Pupils plug a 40-way connector onto a small computer that hangs face down in a quadcopter, and a plug turned round or one pin off would destroy it; this add-on for the plug, 200 a year, must prevent both and keep the plug from shaking out. The plug is 5.08 mm wide, 50.8 mm long and 11 mm high, seats 2.5 mm below the board on pins that reach 8.5 mm below it at 2.54 mm pitch, and its centre line lies 3.5 mm inside the board's edge. Posts 29 mm either side of its middle already stop a lengthwise shift, a deck lies 20 mm below the board's lower face and another 7.4 mm above that face, and the nearest leads leave the plug 11.4 mm from its middle.

A wrong plug has to be stopped before any pin enters. A fin therefore rises 8.5 mm past the plug's top, as far as the pins are long, and passes 0.2 mm outside the board's edge. Turned round, the fin lands on the board just as the plug reaches the pin tips; shifted inward, it meets the pins or their base sooner. On the other side a lip stands 2 mm above the plug; if the plug is a row too far out, the lip meets the inner row of pins first.

Below the plug a solid foot ends 0.5 mm above the lower deck, so the plug cannot work its way off.

The key is a constant section with a 5.28 mm channel, bonded to the plug. It is 18 mm long, which leaves the leads free at both ends. I print it in PETG standing on its end, so that the fin bends along the layers and not across them. The fin's tip is bevelled to find the board's edge.

CAD program (build123d, mm):

```python
"""Plug key. Bonded to the computer's 40-way plug. Its fin passes the board's edge, and lands on the board if the plug is turned round;
its lip and the posts at both ends stop a plug that is a pin off; its foot keeps the plug in, over the camera deck.
The origin is on the plug's centre line at its lower end, 13.5 below the board's lower face; x points to the board's near edge,
y up to the board, and z along the plug, from one end of the key"""

from build123d import *

SHEET = 2                       # thickness of the decks and of the craft's centre plate
PLAY = 0.2                      # between fin and board's edge, and in all across the plug in its channel
COMPUTER_HOLE = (24.5, 29)
ARM_Z = 68                                  # top of the centre plate; all names in _Z are heights above the floor
PLATE_Z = ARM_Z - SHEET
HANGER_POST = 15
SHORT_POST = 6
CAMERA_POST = 20
COMPUTER_DECK_Z = PLATE_Z - HANGER_POST - SHEET
COMPUTER_T, COMPUTER_Z = 1.4, COMPUTER_DECK_Z - SHORT_POST          # it hangs face down from this height
PARTS_Z = COMPUTER_Z - COMPUTER_T
CAMERA_DECK_Z = PARTS_Z - CAMERA_POST - SHEET
COMPUTER = (56, 85)
PIN_PITCH = 2.54
HEADER_BASE, HEADER_PLUG_H = 2.5, 11
PIN_H, KEY_LENGTH, KEY_WALL = 8.5, 18, 1.6
PLUG_TOP_Z = PARTS_Z - HEADER_BASE
PLUG_END_Z = PLUG_TOP_Z - HEADER_PLUG_H

seat, edge = PIN_PITCH + PLAY / 2, COMPUTER[0] / 2 - COMPUTER_HOLE[0] + PLAY
foot, lip, fin = CAMERA_DECK_Z + SHEET + 0.5 - PLUG_END_Z, HEADER_PLUG_H + HEADER_BASE - 0.5, HEADER_PLUG_H + PIN_H
with BuildPart() as key:
    with BuildSketch() as section:
        Polygon((-seat - KEY_WALL, foot), (edge + KEY_WALL, foot), (edge + KEY_WALL, fin), (edge + 0.6, fin), (edge, fin - 1.5), (edge, lip),
                (seat, lip - 1), (seat, 0), (-seat, 0), (-seat, lip - 0.6), (-seat - 0.4, lip), (-seat - KEY_WALL, lip), align=None)
        fillet(section.vertices().group_by(Axis.Y)[0], 1)
    extrude(amount=KEY_LENGTH)

result = key.part
```
